Please design the layer between the switch board and the printed film of a pH meter's keypad. It holds the film at the right height over nine dome switches and lets their air escape, since the film seals the keys against splashes and ethanol.

Board and film share one outline: 178 mm wide, 104 mm long at the sides, with 3 mm front corners and a rear edge arched to 106.6 mm in the middle (radius 1,500 mm). Datum is the middle of the front edge.

- Raised keys with a base of 20 x 12 mm: (-42, 50), (-18, 50), (6, 50), (-42, 35), (-18, 35)
- Raised keys with a base of 18 x 12 mm: (41, 35), (41, 50), (41, 65), (41, 87)
- Each key is hollow, 0.5 mm high inside. The switch stems stand 1.5 mm above the board and should just touch the film.
- The board's vent into the case is a 2.1 mm hole at (10, 29).

A key takes up to 5 N. Yearly need: 3,000.

The stem height settles the thickness: 1.5 mm less the 0.5 mm hollow of the key leaves 1 mm for the sheet and the adhesive on both its faces. A thicker sheet would leave play over the switches, and a thinner one would have the film pressing on them. Two adhesive films of 0.05 mm take up 0.1 mm of the height, so the sheet is 0.9 mm thick. With a 1 mm sheet, the keys would sit 0.1 mm clear of the stems.

I use PET sheet, cut with a steel-rule die. The part is flat and has one thickness, so one stroke makes it complete.

Each key gets a cell the size of its raised base, 20 x 12 or 18 x 12 mm, so the film is held close to the foot of the key. At least 3 mm of sheet stays between neighbouring cells to carry the film and its adhesive.

Channels 3 mm wide join all nine cells to the 2.1 mm vent. Without them a pressed key would squeeze trapped air under a sealed film. One channel runs along the row at y = 50, and the other keys and the vent branch off it. Cells and channels therefore form a single opening, with 1 mm corner radii.

The part in CadQuery (millimetres):

```python
"""Key spacer. The brief's datum, the middle of the front edge, lies at (0, 33) here."""

import math

import cadquery as cq

PANEL_W = 178
PANEL_FRONT = 33
PANEL_SEAM = 137
PANEL_R = 3
SEAM_APEX, SEAM_R = 5, 1500
SPACER_T = 0.9  # an adhesive film of 0.05 on each face makes it up to 1
KEY_H = 11
KEY_R = 1
KEY_RISE = 0.5
KEYS = {"mode": (-42, 83, 19), "cal": (-18, 83, 19), "sc": (6, 83, 19),  # x, y, width
        "sto": (-42, 68, 19), "rcl": (-18, 68, 19), "down": (41, 68, 17),
        "ok": (41, 83, 17), "up": (41, 98, 17), "power": (41, 120, 17)}
KEY_PLACES = [key[:2] for key in KEYS.values()]
VENT_W = 3
VENT_AT = (10, 62)


def keypad_plate():
    """The panel's outline, its seam edge rounded over the apex."""
    slope = math.atan2(SEAM_APEX, PANEL_W / 2)
    arc_y = PANEL_SEAM + SEAM_APEX - SEAM_R / math.cos(slope)  # centre of the seam's arc
    arc_end_x = SEAM_R * math.sin(slope)
    arc_end_y = arc_y + SEAM_R * math.cos(slope)
    return (
        cq.Workplane("XY")
        .moveTo(-PANEL_W / 2, PANEL_FRONT)
        .lineTo(PANEL_W / 2, PANEL_FRONT)
        .lineTo(PANEL_W / 2, PANEL_SEAM)
        .lineTo(arc_end_x, arc_end_y)
        .threePointArc((0, arc_y + SEAM_R), (-arc_end_x, arc_end_y))
        .lineTo(-PANEL_W / 2, PANEL_SEAM)
        .close()
        .extrude(SPACER_T)
        .edges("|Z").edges(">>Y[1]").fillet(0.5)  # seam corners
        .edges("|Z").edges("<Y").fillet(PANEL_R)  # front corners
    )


def key_cells():
    """A cell under each key, a channel along the middle row, and one to it from each other cell and from the vent."""
    (left, row, _), (right, _, _) = KEYS["mode"], KEYS["ok"]
    cells = (
        cq.Workplane("XY")
        .center((left + right) / 2, row)
        .rect(right - left, VENT_W)
        .extrude(SPACER_T)
    )
    for x, y, width in KEYS.values():
        cells = cells.union(
            cq.Workplane("XY")
            .center(x, y)
            .rect(width + 2 * KEY_RISE, KEY_H + 2 * KEY_RISE)
            .extrude(SPACER_T)
        )
    for x, y in (*KEY_PLACES, VENT_AT):
        cells = cells.union(
            cq.Workplane("XY")
            .center(x, (y + row) / 2)
            .rect(VENT_W, abs(y - row) + VENT_W)
            .extrude(SPACER_T)
        )
    return cells.edges("|Z").fillet(KEY_R)


result = keypad_plate().cut(key_cells())
```
